A brush module hangs from a robot on two loose pins, which the user pulls out by hand. Each pin sticks out sideways from a lug into a bush, so it tries to tilt in its hole. This part steadies it.
- Pin: 13.96 mm, with a 22 mm head that rests on this part's outer face.
- Lug: 12.7 mm aluminium, with a 14 mm bore. It reaches at least 26.5 mm from the axis all round.
- Two M5 threads in the lug, 19 mm above and below the axis.
- The bush's middle is 7.5 mm beyond the lug's far face.
- A 10 mm stop pin is pressed flush into the lug, 29 mm ahead of the axis. It must not work its way out.
- Load: 98 N, if one pin carries the whole module.
- Outdoors, wet. 600 a year.

What counts is the length of the pin's seat. In the lug's 12.7 mm alone, 98 N at the bush gives an edge pressure of about 4.2 MPa. With 4.76 mm more it falls to about 2.6 MPa, and the pin rocks less in its play. A thicker lug would do the same, but would carry the extra metal over its whole outline.

So this is a disc of 4.76 mm 6061-T6, cut by laser. Its bore is reamed to 14 mm, with a 0.5 mm lead-in on both faces so that the pin finds its way by hand.

The two screw holes are 5.5 mm. Their play lets the disc be lined up on a pin before the screws are tightened. At 52 mm across, it stays within the lug and just covers the edge of the stop pin, which then can't come out on this side.

CAD program (FreeCAD, mm):

```python
"""Pivot disc. Stays screwed to the lug, and lengthens the pin's seat."""

import FreeCAD as App
import Part
from FreeCAD import Vector

PLATE = 4.76
CLEAR = {3: 3.4, 4: 4.5, 5: 5.5, 6: 6.6, 8: 9, 10: 11}
PIN_D = 14
DISC_D = 52
DISC_PITCH = 38


def seat(body, d, depth):
    """Bored or reamed seats with a 0.5 mm lead-in."""
    body = body.cut(Part.makeCylinder(d / 2, depth))
    rims = [e for e in body.Edges if isinstance(e.Curve, Part.Circle) and abs(e.Curve.Radius - d / 2) < 1e-6]
    return body.makeChamfer(0.5, rims)


def holes(body, d, points):
    """Round holes through the plate."""
    return body.cut([Part.makeCylinder(d / 2, PLATE, Vector(x, y, 0)) for x, y in points])


disc = Part.makeCylinder(DISC_D / 2, PLATE)
disc = holes(disc, CLEAR[5], [(0, s * DISC_PITCH / 2) for s in (-1, 1)])
disc = seat(disc, PIN_D, PLATE)

result = disc
Part.show(result)
```
